Each wing of a miniature singing bird hangs on an arm inside the body, and flaps when a bar below rises. Seen from the front, with the pivot as origin:
- The pivot is a 1.0 mm pin along the body. Both wings' arms share it, side by side, in a slot 1.9 mm wide.
- The wing is a 0.4 mm brass shell. Beside the arm its inner face has a radius of 3.5 mm about (0, -1.9). It has an opening 0.9 mm wide and 1.3 mm high, centred at y = -1.1.
- The lifting bar is a cross pin of 0.8 mm diameter that reaches 3 mm to each side. Its top is at y = -2.7 and rises 0.85 mm.
- Wings drop by their own weight. About 19° of flap is wanted.
- Two a bird, 240 a year, ideally without left and right versions.

Two arms and their play must share 1.9 mm, so each is a flat plate of 0.8 mm brass, laser cut. Being flat, the same piece turned round serves the other wing.

The eye is 2.1 mm across with a 1.1 mm bore, free on the 1.0 mm pin. From there the arm runs outward to the wing and ends on a curve of 3.475 mm radius, so the shell sits on a shoulder. A tenon 1.2 mm high goes on through the shell's opening, 0.8 mm thick in 0.9, and is hard-soldered there. The shoulder seats the shell, but the joint alone does not fix the wing's angle: with 0.05 mm free on each side of a tenon 1.2 mm high, the wing can turn almost 5° either way about the tenon, or 1.3 mm at its tip, 15 mm behind. A simple jig must hold the wing in line while it is soldered.

A toe reaches down with a round end, 0.8 mm across and centred at (2.1, -2.3), which stays 0.02 mm above the lifting bar. When the bar rises 0.85 mm, the toe, 3.1 mm from the pivot, swings the wing by a little over 19°. The rounded toe slides along the bar as it turns.

CAD program (CadQuery, mm):

```python
"""Wing arm, seen from the front: x runs outward and y up. The pivot is at (0, 51), not at the origin."""

import math
import cadquery as cq


def bearing(a, b):
    return math.degrees(math.atan2(b[1] - a[1], b[0] - a[0]))


ARM_T = 0.8
WING_PIN = (1.5, 51)
CROSS_PIN = (1.5, 47.9)
WING_BORE = 1.1
WING_AXIS, WING_T, WING_SPINDLE = 49.1, 0.4, [(5, 3.45), (-3, 3.25), (-15, 0.8)]
ROD_D = 0.8


def bar(width, a, b):
    """A strip with round ends through the points."""
    return (
        cq.Workplane("XY")
        .moveTo((a[0] + b[0]) / 2, (a[1] + b[1]) / 2)
        .slot2D(math.dist(a, b) + width, width, bearing(a, b))
        .extrude(ARM_T)
    )


def disc(diameter, point):
    return cq.Workplane("XY").moveTo(*point).circle(diameter / 2).extrude(ARM_T)


TENON = (49.3, 50.5)

hub, toe, centre = (0, WING_PIN[1]), (2.1, CROSS_PIN[1] + ROD_D / 2 + 0.42), (0, WING_AXIS)

tenon = (
    cq.Workplane("XY")
    .moveTo(3.75, (TENON[0] + TENON[1]) / 2)
    .rect(2.5, TENON[1] - TENON[0])
    .extrude(ARM_T)
)

arm = (
    cq.Workplane("XY")
    .polyline([(0.2, hub[1] + 0.6), (0.6, hub[1] - 0.9), (1.9, 49.3), (4, 49), (4, 50.8)])
    .close()
    .extrude(ARM_T)
    .union(bar(0.8, toe, (2.5, 49.8)))
    .union(disc(2.1, hub))
    .intersect(disc(2 * WING_SPINDLE[0][1] + 0.05, centre))
    .union(tenon)
    .intersect(disc(2 * (WING_SPINDLE[0][1] + WING_T), centre))
    .cut(disc(WING_BORE, hub))
)

result = arm
```
